I need the piece that backs up the bumper at each end of a warehouse robot. Heights are from the top of the steel floor plate it stands on; y runs forward from the axle line. The plate's edge is 341 mm either side of the centreline, with 96 mm corner radii and an end bowed at R1674 that reaches y = 434. The wheels need everything behind y = 107.

Soft cushions sit against the end, and the bumper's 14 mm flange is bonded to the sides at heights 23 to 37. A control panel 142 mm wide passes out over the middle of the end, its lower edge at 37. The body shell starts at 37, about 1 mm outside the plate's edge along the sides. A sensor lead comes through one side at y = 255, height 12; which side depends on the end of the robot. Worst knock: 780 kg at 0.1 m/s, about 4 J. We need 400 a year.

The carrier has to follow the floor plate's edge and give the bumper a firm back. A strip of 3 mm S235, laser-cut flat and rolled to the plate's outline, does that without a tool, and it welds straight onto the steel floor.

It is 45 mm high. That backs the whole 14 mm bonding flange and carries on 8 mm behind the shell's lower edge along the sides, so no gap shows there. The sides are flush with the plate's edge, which keeps them inside the shell. In the middle of the end a notch 144 mm wide and 9 mm deep lets the panel through with 1 mm at each side and below.

Each side has an 8 mm hole at y = 255 for the lead and its grommet. Only one is used, but with both the same piece fits front and rear. The strip ends at y = 107, clear of the wheels.

CAD program (FreeCAD, mm):

```python
"""Bumper carrier, placed as at the front end. z = 0 is the ground, 33 below the floor plate's top; forward is -y."""

import math
import FreeCAD as App
import Part
from FreeCAD import Vector

SIDES = (1, -1)  # the robot's left and right
WIDTH, LENGTH, CORNER_R, BOW_R = 690, 920, 100, 1700
GROUND = 25
SKIRT_TOP = 70
ARCH_R = 107
PANEL_W = 142
PANEL_GAP = 1
TAPE_LEAD_Y = 255
TAPE_LEAD_HOLE = 8
TAPE_LEAD_Z = 45
CUSHION_T = 22
FLOOR_T, FLOOR_BACK, CARRIER_T, CARRIER_TOP = 8, 4, 3, 78
FLOOR_Z = GROUND + FLOOR_T
FLOOR_PLAN = (FLOOR_BACK, FLOOR_BACK + CUSHION_T, CORNER_R - FLOOR_BACK)


def corner_of(side, end, r):
    """Centre of a corner of the plan, and the angle at which the bow leaves it."""
    x = WIDTH / 2 - side - r
    turn = math.asin(x / (BOW_R - end - r))
    return x, LENGTH / 2 - BOW_R + (BOW_R - end - r) * math.cos(turn), turn


def plan(z, side, end, r):
    """The body's outline at height z, set back at the sides and at the bowed ends."""
    x, y, turn = corner_of(side, end, r)
    u, v = x + r * math.sin(turn), y + r * math.cos(turn)
    half = (math.pi / 2 + turn) / 2  # halfway round the corner
    mu, mv = x + r * math.sin(half), y + r * math.cos(half)
    edges = []
    for s in SIDES:
        start = Vector(s * (x + r), s * y, z)
        bow_start = Vector(s * u, s * v, z)
        bow_end = Vector(-s * u, s * v, z)
        end_point = Vector(-s * (x + r), s * y, z)
        edges += [
            Part.LineSegment(Vector(s * (x + r), -s * y, z), start).toShape(),
            Part.Arc(start, Vector(s * mu, s * mv, z), bow_start).toShape(),
            Part.Arc(bow_start, Vector(0, s * (LENGTH / 2 - end), z), bow_end).toShape(),
            Part.Arc(bow_end, Vector(-s * mu, s * mv, z), end_point).toShape(),
        ]
    return Part.Face(Part.Wire(edges))


def inset(outline, by):
    side, end, r = outline
    return side + by, end + by, r - by


def band(z, height, outer, inner):
    """A strip round one end of the body, from wheel to wheel."""
    up = Vector(0, 0, height)
    strip = plan(z, *outer).extrude(up).cut(plan(z, *inner).extrude(up))
    front = Part.makeBox(WIDTH, LENGTH, height, Vector(-WIDTH / 2, -ARCH_R - LENGTH, z))
    return strip.common(front)


carrier = band(FLOOR_Z, CARRIER_TOP - FLOOR_Z, FLOOR_PLAN, inset(FLOOR_PLAN, CARRIER_T))
panel = Part.makeBox(
    PANEL_W + 2 * PANEL_GAP,
    LENGTH,
    CARRIER_TOP - SKIRT_TOP + PANEL_GAP,
    Vector(-PANEL_W / 2 - PANEL_GAP, -LENGTH, SKIRT_TOP - PANEL_GAP),
)
tape_lead = Part.makeCylinder(
    TAPE_LEAD_HOLE / 2, WIDTH, Vector(-WIDTH / 2, -TAPE_LEAD_Y, TAPE_LEAD_Z), Vector(1, 0, 0)
)
carrier = carrier.cut(panel).cut(tape_lead)

result = carrier.removeSplitter()
Part.show(result)
```
